A small DC motor drives a servo's gear train at up to 15,500 rpm and 14 mN·m through this pinion. The motor shaft is 1.0 mm thick, ends 2.1 mm above the mounting face and has a straight knurl with crests of 1.02 mm near its tip; a 4 mm boss surrounds it up to 0.5 mm. The driven wheel has 68 teeth, module 0.3, shift −0.4, with its teeth thinned by 0.04 mm for backlash, and turns 11.55 mm away from 1.0 to 1.8 mm above the face, at a ratio of 68:9. The pinion turns inside a fixed 4.05 mm bore that is open toward the wheel, and 5,000 motors a year are fitted.

Nine teeth are few, but the ratio asks for them. A shift of +0.4 keeps undercut small and the roots thick: 0.6 mm of steel remains between the root circle and the 1.0 mm bore. The tips measure 3.54 mm across and run free in the surrounding bore.

The steel has to suit two contacts. It must stand 0.014 / 0.00135 = 10 N at the teeth, yet let the knurl's crests bed into a plain bore. 42CrMo4 as sold, at about 30 HRC, does both without heat treatment.

The part is turned and drilled from bar, its bore is sized, and the teeth are hobbed. It is 1.4 mm long and ends flush with the shaft's tip. That covers the wheel with 0.3 mm over on each side and stays 0.2 mm above the motor's boss. A small chamfer at the bore's motor end starts the press; the other end has none, so the pinion goes on chamfer first.

The part in CadQuery (millimetres):

```python
"""Motor pinion. z = 0 is its end toward the motor, 0.7 mm above the motor's mounting face."""

import math
import cadquery as cq


class Gear:
    def __init__(self, module, teeth, shift, thinned=0):
        self.module, self.teeth, self.shift, self.thinned = module, teeth, shift, thinned


PRESSURE_ANGLE = 20
MOTOR_PINION = Gear(0.3, 9, 0.4)
BREAK = 0.1  # chamfer at the bore's mouth
MOTOR_PINION_LONG = 1.4
MOTOR_SHAFT = 1


def tip_r(gear):
    return gear.module * (gear.teeth / 2 + 1 + gear.shift)


def root_r(gear):
    return tip_r(gear) - 2.25 * gear.module


def half_tooth(gear, r):
    """Half the angle that an involute tooth takes at radius r."""
    pressure, pitch_r = math.radians(PRESSURE_ANGLE), gear.module * gear.teeth / 2
    roll = math.acos(min(pitch_r * math.cos(pressure) / r, 1))
    thick = gear.module * (math.pi / 2 + 2 * gear.shift * math.tan(pressure)) - gear.thinned
    return thick / 2 / pitch_r + math.tan(pressure) - pressure - math.tan(roll) + roll


def polar(r, angle):
    return (r * math.cos(angle), r * math.sin(angle))


def teeth(gear):
    """A gear's outline, with one tooth on +X."""
    root, tip, step = root_r(gear), tip_r(gear), 2 * math.pi / gear.teeth
    base = gear.module * gear.teeth / 2 * math.cos(math.radians(PRESSURE_ANGLE))
    middle = (base + tip) / 2
    at_base, at_middle, at_tip = (half_tooth(gear, r) for r in (base, middle, tip))

    outline = cq.Workplane("XY").moveTo(*polar(root, -at_base))
    for k in range(gear.teeth):
        a = k * step
        outline = (
            outline.lineTo(*polar(base, a - at_base))
            .threePointArc(polar(middle, a - at_middle), polar(tip, a - at_tip))
            .lineTo(*polar(tip, a + at_tip))
            .threePointArc(polar(middle, a + at_middle), polar(base, a + at_base))
            .lineTo(*polar(root, a + at_base))
        )
        if k < gear.teeth - 1:
            outline = outline.lineTo(*polar(root, a + step - at_base))
    return outline.close()


result = (
    teeth(MOTOR_PINION)
    .extrude(MOTOR_PINION_LONG)
    .faces(">Z")
    .workplane(origin=(0, 0, 0))
    .hole(MOTOR_SHAFT)
    .faces("<Z")
    .edges(cq.selectors.NearestToPointSelector((0, 0, 0)))
    .chamfer(BREAK)
)
```
